- Centre section of a micro servo case; it positions motor, gears and output. It should also be heavy, to load a model truck's front axle.
- Datum: output axis, lower seam z = 0, x toward the motor. Outline 15.2 x 8, x from -4 to 11.2; upper seam z = 6.3.
- Motor: 7 mm, axis (7.2, 0), front face z = 6, nose 2 x 0.5.
- Gear pins: 0.78 at (3.8, 0), 0.48 at (6.58, 1.88). Gears run on a plane at z = 6.65; the wheel about the long pin is 5.7 across, at z = 6.75 to 7.2.
- Another gear rests at z = 7.35 round the output.
- Output bush: 3 mm outside, z = 5.1 to 6.6.
- Potentiometer: 5 mm, with a tab 3.4 wide reaching y = 2.85, z = 3 to 4.8. Board: z = 0.5 to 1.3.
- Bottom cover: meets the lower seam; its locating lip, 0.4 high, enters the board's bay with 0.03 play all round, as far as x = 2.6.
- M1 screws pass at (-2.8, -2.8) and (10.3, 3.1).
- The gear cover comes down blind over pins standing 6.6 and 2.6 mm above the gear plane, entering its seats for the last 1.1 mm.
- 5,000 a year.

Weight is wanted and many small seats must agree, so this is milled brass C360. The gear deck stands 0.35 mm above the seam and doubles as the cover's spigot. Spigot, bush seat and pin holes are cut in one holding, which keeps the gear centres true to each other.

The deck is 0.65 mm thick over the motor. Both pin holes open into the motor bore, the long pin's only in part, so the motor's front stops the pins from below.

One end of the spigot rises another 1.3 mm as a key. It enters the cover before the pins reach their seats and sets the angle.

The gear round the output rests on a C-shaped wall 0.7 mm high. A full ring of 4.8 mm would run into the wheel on the long pin, so it is cut away beyond x = 0.4.

From below, stepped pockets give the board a 0.35 mm ledge and the potentiometer its own keyed recess. The motor bore leaves a side wall of 0.475 mm.

CAD program (FreeCAD, mm):

```python
"""Middle body."""

import math
import FreeCAD as App
import Part
from FreeCAD import Vector

CASE_L, CASE_W, CORNER_R = 15.2, 8, 0.6
LEFT, RIGHT = -CASE_W / 2, CASE_L - CASE_W / 2
BODY_H = 6.3
BREAK = 0.1
TOOL_R = 0.8  # inside corners of pockets
PILOT_H, PILOT_PLAY = 0.35, 0.01  # spigot that locates the gear cover
LIP_H = 0.4
LEAD_IN = 0.3
FRONT_INSET = 1.2
REAR_INSET = 0.9
SCREW_CLEAR = 1.1
SCREWS = [(LEFT + FRONT_INSET, FRONT_INSET - CASE_W / 2), (RIGHT - REAR_INSET, CASE_W / 2 - REAR_INSET)]
MESHES = [
    (0.12, 9, 24, 0.3, 0, 0.03),  # motor to gear 1
    (0.12, 10, 46, 0.35, 0, 0.03),  # gear 1 to gear 2
    (0.15, 11, 40, 0.4, 0, 0.025),  # gear 2 to gear 3
    (0.15, 17, 34, 0.45, 0.015, 0),  # gear 3 to gear 4
    (0.2, 10, 28, 0.3, 0.01, 0),  # gear 4 to the output
]
MAIN_CENTRES = 3.8  # of the last three meshes; the wheels' shift makes up the difference
CENTRES = [m * (z1 + z2) / 2 for m, z1, z2, *_ in MESHES[:2]] + [MAIN_CENTRES] * 3
LONG_PIN_D = 0.78
LONG_BORE = 0.794
SHORT_PIN_D = 0.48
SHORT_BORE = 0.5
PIN_GLUE = 0.02
SPINDLE_D = 1.7
GEARS = {
    1: (SHORT_BORE, (0.78, 1.28), (0.05, 0.78), (0, 1.38)),
    2: (LONG_BORE, (0.1, 0.55), (0.55, 1.6), (0, 1.65)),
    3: (SPINDLE_D, (0.7, 1.5), (1.5, 3.1), (0.7, 3.1)),
    4: (LONG_BORE, (1.65, 2.95), (2.95, 5.37), (1.65, 5.42)),
}
MOTOR_AT = (7.2, 0)
MOTOR_D = 7
MOTOR_NOSE_D = 2
DECK_T, GLUE_PLAY = 0.65, 0.05


def polar(r, angle, origin=(0, 0)):
    return (origin[0] + r * math.cos(math.radians(angle)), origin[1] + r * math.sin(math.radians(angle)))


def bearing_to(a, b):
    return math.degrees(math.atan2(b[1] - a[1], b[0] - a[0]))


OUTPUT_AT, LONG_PIN_AT = (0, 0), (MAIN_CENTRES, 0)
SPAN = math.dist(LONG_PIN_AT, MOTOR_AT)
ZIGZAG = math.degrees(math.acos((SPAN**2 + CENTRES[1] ** 2 - CENTRES[0] ** 2) / (2 * SPAN * CENTRES[1])))
SHORT_PIN_AT = polar(CENTRES[1], bearing_to(LONG_PIN_AT, MOTOR_AT) + ZIGZAG, LONG_PIN_AT)
LOWER_BUSH, LOWER_WAY_D = (1.5, 3, 1.5), 2.4
BUSH_SUNK = 0.05
SHOULDER_T = 0.3
ROOM_R = 3.15
GEAR_ROOM = [(OUTPUT_AT, ROOM_R), ((7.9, -1.5), 1.7), ((7.9, 1.7), 1.7), (SHORT_PIN_AT, 1.62)]
PIN_HOLE_DEPTH = 1.2  # of its hole in the body
PINS = [(LONG_PIN_AT, LONG_PIN_D), (SHORT_PIN_AT, SHORT_PIN_D)]
REST_R, REST_BORE, REST_CUT = 2.4, 3.3, 0.4  # C-shaped rest of gear 3, open toward gear 2
KEY_X, KEY_H = 8.3, 1.3  # the spigot's raised end clocks the cover before the pins reach it
BAY_X, BAY_W, BAY_CORNER, BAY_WALL = -3.6, 7.2, 3.1, 0.35  # BAY_CORNER: from the output axis to the slant at the screw; BAY_WALL: to the motor
BOARD_T, BOARD_PLAY, LEDGE_W = 0.8, 0.1, 0.35  # ledge and lip keep to the board's rim, clear of its pads and parts
BOARD_Z = LIP_H + BOARD_PLAY  # it is glued to its ledge, clear of the bottom cover's lip
LOWER_SEAT_Z = BODY_H + PILOT_H - BUSH_SUNK - LOWER_BUSH[2]
POT_D, POT_H, POT_PLAY = 5, 1.8, 0.05
POT_Z = LOWER_SEAT_Z - SHOULDER_T - POT_H
POT_TAB_W = 3.4
POT_TAB_Y = 2.85
DOWN = Vector(0, 0, -1)


def line(a, b):
    return Part.LineSegment(Vector(*a, 0), Vector(*b, 0)).toShape()


def arc(a, b, c):
    return Part.Arc(Vector(*a, 0), Vector(*b, 0), Vector(*c, 0)).toShape()


def belt_round(circles):
    """The outline of a belt laid round circles that are listed anticlockwise."""
    spans = []
    for (a, ra), (b, rb) in zip(circles, circles[1:] + circles[:1]):
        normal = bearing_to(a, b) - math.degrees(math.acos((ra - rb) / math.dist(a, b)))
        spans.append((polar(ra, normal, a), polar(rb, normal, b), normal))
    edges = []
    for k, (centre, r) in enumerate(circles):
        before, after = spans[k - 1], spans[k]
        middle = polar(r, before[2] + (after[2] - before[2]) % 360 / 2, centre)
        edges += [arc(before[1], middle, after[0]), line(after[0], after[1])]
    return Part.Face(Part.Wire(edges))


def rounded_rectangle(x0, y0, x1, y1, r):
    corners = [(x0 + r, y0 + r), (x1 - r, y0 + r), (x1 - r, y1 - r), (x0 + r, y1 - r)]
    return belt_round([(corner, r) for corner in corners])


def case_plan():
    return rounded_rectangle(LEFT, -CASE_W / 2, RIGHT, CASE_W / 2, CORNER_R)


def bay_plan(inset=0):
    """The board's bay, which ends short of the motor; its slanted corner clears a screw and clocks the board."""
    # centres of the corner arcs
    inner = inset + TOOL_R
    x, y, slant = BAY_X + inner, BAY_W / 2 - inner, (BAY_CORNER - inner) * math.sqrt(2)
    reach = (MOTOR_D + GLUE_PLAY) / 2 + BAY_WALL + inner
    end = MOTOR_AT[0] - math.sqrt(reach**2 - y**2)
    tilt = math.degrees(math.asin(y / reach))
    corners = [  # centre, first and last angle
        ((x, -slant - x), 180, 225),
        ((y - slant, -y), 225, 270),
        ((end, -y), -90, tilt),
        ((end, y), -tilt, 90),
        ((x, y), 90, 180),
    ]
    arcs = [[polar(TOOL_R, angle, centre) for angle in (a, (a + b) / 2, b)] for centre, a, b in corners]
    edges = []
    for k, points in enumerate(arcs):
        start, finish = points[2], arcs[(k + 1) % len(arcs)][0]
        edges.append(arc(*points))
        if k == 2:  # round the motor
            edges.append(arc(start, (MOTOR_AT[0] - reach + TOOL_R, MOTOR_AT[1]), finish))
        else:
            edges.append(line(start, finish))
    return Part.Face(Part.Wire(edges))


def spigot_plan():
    return belt_round([(centre, r - PILOT_PLAY) for centre, r in GEAR_ROOM])


def prism(plan, z0, z1):
    return plan.translated(Vector(0, 0, z0)).extrude(Vector(0, 0, z1 - z0))


def level_edges(shape, z):
    """The edges of a prism that lie in the plane at height z."""
    return [e for e in shape.Edges if abs(e.CenterOfMass.z - z) < 1e-5]


def drilled(d, depth, at):
    """A blind hole with its 118 degree point, down from the given point; without depth, a funnel."""
    hole = Part.makeCone(d / 2, 0, d / 2 / math.tan(math.radians(59)), at + DOWN * depth, DOWN)
    if depth:
        hole = Part.makeCylinder(d / 2, depth, at, DOWN).fuse(hole)
    return hole


def make_middle_body():
    top = BODY_H + PILOT_H
    body = prism(case_plan(), 0, BODY_H)
    body = body.makeChamfer(BREAK, level_edges(body, 0) + level_edges(body, BODY_H))

    # the gear deck is the spigot for the cover
    spigot = prism(spigot_plan(), BODY_H, top)
    spigot = spigot.makeChamfer(BREAK, level_edges(spigot, top))
    key = prism(spigot_plan(), BODY_H, top + KEY_H)
    key = key.common(Part.makeBox(CASE_L, CASE_W, 2 * BODY_H, Vector(KEY_X, -CASE_W / 2, 0)))
    key = key.makeChamfer(LEAD_IN, level_edges(key, top + KEY_H))
    rest = Part.makeCylinder(REST_R, GEARS[3][3][0], Vector(0, 0, top))
    rest = rest.cut(Part.makeBox(CASE_W, CASE_W, BODY_H, Vector(REST_CUT, -CASE_W / 2, BODY_H)))
    for boss in (spigot, key, rest):
        body = body.fuse(boss).removeSplitter()

    # board and potentiometer
    pot_tab = rounded_rectangle(-POT_TAB_W / 2 - POT_PLAY, 0, POT_TAB_W / 2 + POT_PLAY, POT_TAB_Y + POT_PLAY, TOOL_R + POT_PLAY)
    cuts = [
        prism(bay_plan(), 0, BOARD_Z + BOARD_T),
        prism(bay_plan(LEDGE_W), 0, POT_Z),
        prism(pot_tab, 0, POT_Z + POT_H),
        Part.makeCylinder(POT_D / 2 + POT_PLAY, POT_Z + POT_H),
    ]

    # output axis
    for d, z in ((LOWER_WAY_D, 0), (LOWER_BUSH[1], LOWER_SEAT_Z), (REST_BORE, top)):
        cuts.append(Part.makeCylinder(d / 2, BODY_H, Vector(0, 0, z)))
    cuts.append(drilled(REST_BORE, 0, Vector(0, 0, top)))

    # motor
    motor_at, motor_r = Vector(*MOTOR_AT, 0), (MOTOR_D + GLUE_PLAY) / 2
    cuts.append(Part.makeCylinder(motor_r, top - DECK_T, motor_at))
    cuts.append(Part.makeCylinder(MOTOR_NOSE_D / 2, top, motor_at))
    cuts.append(Part.makeCone(motor_r + BREAK, motor_r, BREAK, motor_at))

    for at, d in PINS:
        r = d / 2 + BREAK
        cuts.append(drilled(d + PIN_GLUE, PIN_HOLE_DEPTH, Vector(*at, top)))
        cuts.append(Part.makeCone(0, r, r, Vector(*at, top - r)))
    for at in SCREWS:
        cuts.append(Part.makeCylinder(SCREW_CLEAR / 2, BODY_H, Vector(*at, 0)))

    for tool in cuts:
        body = body.cut(tool)
    return body.removeSplitter()


result = make_middle_body()
Part.show(result)
```
